Four 3 mm aluminium rods form each arm of a drone, and they need one hold between their ends so that they neither bow nor let the arm twist. Please design that hold; 160 a year.

Datum: on the arm's centre line, 123 mm out from the hub's face, x outward, z up. The rods are at y = ±16.5. At x = 0 the upper pair is at z = 25.9 and falls outward by 1°; the lower pair is at z = -6.3 and rises outward by 10°. Their ends are held at x = -123 and x = 125.

Three 2.2 mm motor wires pass through at z = 22, y = 0 and ±4. The propeller's disc begins at x = 22.5, so stay inboard of that.

A rod carries up to 52 N of push. Dry outdoor use, full sun.

A rod pinned at its ends and here buckles at about 180 N, against 52 N of load, so one hold is enough. What remains is to keep the four rods in their pattern.

I use a box 20 mm long and 39 mm wide, open at both ends, with walls of 1.2 mm. It ends 2.5 mm before the propeller's disc. Two diagonal webs cross inside it and stop the section from leaning over. The wires pass through the upper of the four windows that they leave.

Each rod runs in a 6 mm wide boss along the full length. The 3.3 mm holes leave a gap of 0.15 mm, into which thin epoxy wicks, and both mouths are countersunk so that the rods thread through easily.

It is printed in PETG with its hub-side face on the bed. The rod holes then stand within 10° of upright, and the webs are simple vertical walls.

The model, in OpenSCAD:

```openscad
// Spacer.

$fn = 96;

HUB_R = 95;  // hub axis to the panels' outer faces
LEAD_IN = 0.4;
PLAY = 0.3;  // between a printed piece and what goes into it
ROD_D = 3;  // an arm's second mode lies among the rotors' hover speeds, so the propellers are balanced before they are fitted
ROD_SOCKET = ROD_D + PLAY;  // leaves a bond line of 0.15
ROD_Y = 16.5;
ROD_ROOT = 28;  // above and below the panel's middle
UPPER_SLOPE = -1;
LOWER_SLOPE = 10;
TRUSS_W = 39;
SPACER_X = 218;
SPACER_L = 20;
SPACER_WALL = 1.2;
SPACER_BOSS = 3;  // radius of the plastic round each rod
SINK_ANGLE = 82;
eps = 0.01;

function slope(level) = level > 0 ? UPPER_SLOPE : LOWER_SLOPE;

// Height of an upper (1) or lower (-1) rod above the panel's middle, at x from the spacer's inner end.
function rod_z(level, x) = level * ROD_ROOT + (SPACER_X + x - HUB_R) * tan(slope(level));

top = rod_z(1, SPACER_L / 2);
bottom = rod_z(-1, SPACER_L / 2);
brace_angle = atan2(top - bottom, 2 * ROD_Y);
brace_length = norm([top - bottom, 2 * ROD_Y]);

module side_view(inset, over = 0) {
    polygon([
        for (p = [[-over, -1], [SPACER_L + over, -1], [SPACER_L + over, 1], [-over, 1]])
            [p[0], rod_z(p[1], p[0]) + p[1] * (SPACER_BOSS - inset)]
    ]);
}

module frame() {
    rotate([90, 0, 0])
        difference() {
            linear_extrude(TRUSS_W, center = true)
                side_view(0);
            linear_extrude(TRUSS_W - 2 * SPACER_WALL, center = true)
                side_view(SPACER_WALL, eps);
        }
}

// the cross that keeps the truss from twisting
module cross() {
    rotate([90, 0, 90])
        linear_extrude(SPACER_L)
            translate([0, (top + bottom) / 2])
                for (way = [1, -1])
                    rotate(way * brace_angle)
                        square([brace_length, SPACER_WALL], center = true);
}

// a boss along each rod
module boss(side, level) {
    translate([0, side * ROD_Y, 0])
        rotate([90, 0, 0])
            linear_extrude(2 * SPACER_BOSS, center = true)
                polygon([
                    for (p = [[0, -1], [SPACER_L, -1], [SPACER_L, 1], [0, 1]])
                        [p[0], rod_z(level, p[0]) + p[1] * SPACER_BOSS]
                ]);
}

// a rod's socket, countersunk square to the rod at both ends
module socket(side, level) {
    r = ROD_SOCKET / 2;
    sink_r = r + LEAD_IN;
    sink_h = LEAD_IN / tan(SINK_ANGLE / 2);
    length = SPACER_L / cos(slope(level));
    translate([0, side * ROD_Y, rod_z(level, 0)])
        rotate([0, 90 - slope(level), 0])
            rotate_extrude()
                polygon([
                    [0, -SPACER_WALL],
                    [sink_r, -SPACER_WALL],
                    [sink_r, 0],
                    [r, sink_h],
                    [r, length - sink_h],
                    [sink_r, length],
                    [sink_r, length + SPACER_WALL],
                    [0, length + SPACER_WALL]
                ]);
}

difference() {
    union() {
        frame();
        cross();
        for (level = [1, -1], side = [-1, 1])
            boss(side, level);
    }
    for (level = [1, -1], side = [-1, 1])
        socket(side, level);
}
```
